A short link of 38 mm webbing joins a body-worn sensor pod to the wire ring of its strap and has to carry 100 N when the strap snags. Measured from the axis of the pod's 3 mm anchor pin, the ring's 2.5 mm bar lies 21.1 mm outward and 2.9 mm toward the leg, parallel to the pin. The link leaves through an opening 39 mm wide, from 3 mm below the pin's axis to 0.8 mm above it, whose outer edge is 7.2 mm from the pin. Behind the pin there is 3.3 mm. The ring must turn freely, the link gets wet with sweat, and all sewing is done before it meets the pod. 2,000 a year.

Both ends need a closed loop, and only two layers fit through the opening. I fold one strip of polyester webbing, 38 mm wide and 1.5 mm thick, laser-cut to length so that its ends are fused.

The strip starts beside the ring's bar, runs in under the pin, comes back out on top, goes round the bar and ends as a flap underneath. Two layers with a small gap are 3.1 mm thick, inside the 3.8 mm opening.

The flap stops 12.1 mm from the pin's axis, well outside the pod. From there to the bar, three layers overlap for 7.3 mm, which leaves room for two rows of stitches through all of them. The loop round the bar has 0.25 mm of play, so the ring can turn. A single layer would carry the full 100 N at 100 / (38 × 1.5) = 1.8 MPa.

The model, in build123d:

```python
"""Ring tab, drawn where it sits in the pod: the anchor pin's axis runs along y at x = -22.9, z = 6.5; the ring lies toward -x, the leg toward -z."""

import math
from build123d import *

WALL = 2
PLAY = 0.1  # the bar's loop may stand this much above the upper layer before that layer gets a bend up to it
PAD_T = 1.5
PLATE_TOP = PAD_T + WALL
STRAP_W, STRAP_T = 38, 1.5
LAYER = STRAP_T + 0.1  # from one layer to the next
FOLD_R = 1.5 * STRAP_T  # middle of the tightest fold
NECK = 4.9  # from the middle of a loop to where its layers meet
PIN_D = 3
PIN_Z = PLATE_TOP + STRAP_T + PIN_D / 2
PINS_X = RING_PIN_X, SOCKET_PIN_X = -22.9, 25.6
RING_X, RING_Z = -44, PLATE_TOP + LAYER - PIN_D / 2  # the ring's bar, in the tab's outer loop
RING_FLAP_X = -35
RING_NECK = 3.6
INNER_END_PLAY = 0.2  # the inner end runs on between the layers up to the bar


def lay(turns):
    """Webbing laid round (x, z, radius of its middle; + turns left): each straight run as (start, end, heading)."""
    runs = []
    for (x0, z0, r0), (x1, z1, r1) in zip(turns, turns[1:]):
        heading = math.atan2(z1 - z0, x1 - x0) - math.asin((r1 - r0) / math.hypot(x1 - x0, z1 - z0))
        left = Vector(-math.sin(heading), math.cos(heading))
        runs.append((Vector(x0, z0) - left * r0, Vector(x1, z1) - left * r1, heading))
    return runs


def tab_turns(pin_x, flap_x, bar, bar_r, neck):
    """From the inner end at the bar in round the anchor pin, out on top, round the bar and back as a flap that laps the inner end."""
    bar_x, bar_z = bar
    out = math.copysign(1, bar_x)
    low = PLATE_TOP + STRAP_T / 2
    over, r = low + LAYER + FOLD_R, -out * FOLD_R
    rise = [(bar_x - out * neck, over, -r)] if bar_z + bar_r > low + LAYER + PLAY else []
    return [(bar_x - out * (bar_r - STRAP_T / 2 + INNER_END_PLAY), low, 0), (pin_x, PIN_Z, r), (pin_x + out * NECK, over, -r), *rise, (bar_x, bar_z, -out * bar_r),
            (bar_x - out * neck, low - LAYER - FOLD_R, -r), (flap_x, low - LAYER, 0)]


RING_TAB = tab_turns(RING_PIN_X, RING_FLAP_X, (RING_X, RING_Z), FOLD_R, RING_NECK)
turns = RING_TAB

runs = lay(turns)
with BuildPart() as strip:
    with BuildSketch(Plane.XZ):
        with BuildLine():
            ends = []
            for side in (-STRAP_T / 2, STRAP_T / 2):
                edge = [[p + Vector(-math.sin(heading), math.cos(heading)) * side for p in (a, b)] for a, b, heading in runs]
                for k, (a, b) in enumerate(edge):
                    Line(a, b)
                    if k + 1 < len(edge):
                        TangentArc(b, edge[k + 1][0], tangent=b - a)
                ends.append((edge[0][0], edge[-1][1]))
            for a, b in zip(*ends):
                Line(a, b)
        make_face()
    extrude(amount=STRAP_W / 2, both=True)

result = strip.part
```
